Fingers turn this ring to focus a pyrometer. Datum is a shoulder in the fixed tube; forward is toward the lens.

Ahead of the shoulder the tube's bore is 32. Behind it a recess, 38.4 across and 4 deep, also holds a wave washer that needs 1.5 mm and pushes forward with 12 N. A brass slide, tapped M22 × 1.5 over 8 mm, can't turn. Its rear end moves between 3 and 9 mm ahead of the datum, and your part drives it.

A fixed sleeve, 16 across, runs through the middle into a fixed holder, wider than the sleeve, that begins 18 ahead of the datum. Toward the rear the cover leaves an opening of 30 mm between 4 and 12 behind the datum, and a closing cap has a 26 bore. An eyepiece rim comes as near as 20.5 behind. Turning must take under 0.1 N·m, and the setting must hold by itself. 1,000 a year.

The ring must turn without moving endways, so a collar 38 × 2.5 runs between the shoulder and the washer. Friction on its two faces is 12 × 2 × 0.15 × 0.0175 = 0.063 N·m, light for fingers yet enough to hold the setting. A 31.95 pilot centres it in the tube.

The M22 × 1.5 thread runs from 5 to 17.5 mm ahead of the datum, 0.5 short of the holder. It engages the slide over 6 mm at the rear end of travel and about 7.5 at the front. Its lead angle is only 1.3°, so the slide can't drive it back.

The knob is 25 across to pass the opening and the cap. It ends 20 behind the datum, 0.5 short of the eyepiece. A 17 bore clears the fixed sleeve.

It is turned from 6061 and anodised black. Collar and thread are greased, since both rub.

The part in CadQuery (millimetres):

```python
"""Focus ring. z = 0 is the knob's rear face and +Z is forward; the datum shoulder is at z = 20.
Names in _Z count from a point 6.5 ahead of the datum.
Collar and thread run in damping grease. The knob's knurl is not drawn"""

import cadquery as cq

EDGE = 0.5  # broken edge
PLAY = 0.05  # sliding fits, taken off the shaft
TUBE_Z = -10.5
TUBE_BORE = 32
FOCUS_M = 22
SLIDE_Z = -3.5
KNOB_Z, KNOB_D, KNOB_BORE, THRUST_D, THRUST_T, STEM_END_Z = -26.5, 25, 17, 38, 2.5, 11
WAVE_GAP = 1.5

pilot, root = TUBE_BORE - PLAY, FOCUS_M - 2.2
collar, stem, end = TUBE_Z + WAVE_GAP - KNOB_Z, SLIDE_Z - EDGE - KNOB_Z, STEM_END_Z - KNOB_Z

result = (
    cq.Workplane("XY")
    .circle(KNOB_D / 2).extrude(collar)
    .faces("<Z").edges().chamfer(EDGE)
    .faces(">Z").workplane().circle(THRUST_D / 2).extrude(THRUST_T)
    .faces(">Z").edges().chamfer(0.3)
    .faces(">Z").workplane().circle(pilot / 2).extrude(stem - collar - THRUST_T)
    .faces(">Z").edges().chamfer(0.3)
    .faces(">Z").workplane().circle(root / 2).extrude(2.5)
    .faces(">Z").workplane().circle(FOCUS_M / 2).extrude(end - stem - 2.5)
    .faces(">Z").edges().chamfer(1)
    .faces(">Z").workplane().hole(KNOB_BORE)
)
```
